A circuit breaker's springs throw its pole shaft open through 49° in 30 ms. Near each end of the shaft an arm must stop it against a polyurethane buffer. Positions are from the shaft's axis, with the breaker open.

- Shaft: 22 mm round; the arm turns with it.
- The arm carries a steel strike plate, 18 mm wide and 32 mm high, centred 44 mm below the axis. The plate's front face lies 3.2 mm behind the axis and is upright.
- Energy: 5 J for each arm. The buffer gives 2.4 mm, so the force peaks near 2 × 5 / 0.0024 = 4.2 kN.
- Room behind: a fixed cover comes to 17.5 mm from the axis at shaft height.
- Room sideways: an opening spring runs 11 mm inboard of the arm's mid-plane, and the shaft's end bush starts 9.5 mm outboard.
- Life: 10,000 operations.
- Quantity: 6,000 a year.

Stopping the shaft is a bending job: 4.2 kN acts 44 mm from the axis. The arm is a flat plate on edge, 6.35 mm thick, laser-cut from S355. That steel welds well to shaft and strike plate, and the arm is zinc plated together with them.

The hub is 33 mm across. It leaves 5.4 mm of steel round the 22.1 mm bore and passes the cover behind it by 1 mm; a hub 2 mm larger in diameter would touch.

The rear edge is straight and upright when open, so the strike plate meets the buffer flat. The front edge slopes: the arm is about 19 mm deep below the hub and 8 mm at its foot, because the bending falls off towards the end. The weakest section is where the arm leaves the hub, 28 mm above the force. There the stress is 4200 × 28 / (6.35 × 19.2² / 6) = 300 MPa, below the 355 MPa yield.

The model, in CadQuery:

```python
"""Stop arm."""

import cadquery as cq

PLATE5 = 4.76
PLATE6 = 6.35
CASE_Y0 = 146
POLE_SHAFT = (126, 200)
POLE_SHAFT_D = 22
CRANK_HUB = 32
BUFFER_AT, BUFFER, BUFFER_T = (130, POLE_SHAFT[1] - 44), (18, 32, 2), 12

STRIKE = (CASE_Y0 - BUFFER_T - PLATE5 - POLE_SHAFT[0], BUFFER_AT[1] - POLE_SHAFT[1])  # the strike plate's seat when open

(y, z), half = STRIKE, BUFFER[1] / 2

arm = (
    cq.Workplane("YZ")
    .polyline([(y, 0), (y, z - half), (y - 8, z - half), (-16, -22), (-16, 0)])
    .close()
    .extrude(PLATE6 / 2, both=True)
    .edges(cq.selectors.NearestToPointSelector((0, -16, -22)))
    .fillet(20)
    .edges("|X")
    .edges("<Z")
    .fillet(2)
)
hub = cq.Workplane("YZ").circle((CRANK_HUB + 1) / 2).extrude(PLATE6 / 2, both=True)

# the two hollows where the arm runs into the hub
result = (
    arm.union(hub)
    .edges("|X")
    .edges(cq.selectors.BoxSelector((-PLATE6, -17, -17), (PLATE6, 17, -1)))
    .fillet(2)
)

bore = cq.Workplane("YZ").circle((POLE_SHAFT_D + 0.1) / 2).extrude(PLATE6, both=True)
result = result.cut(bore)
```
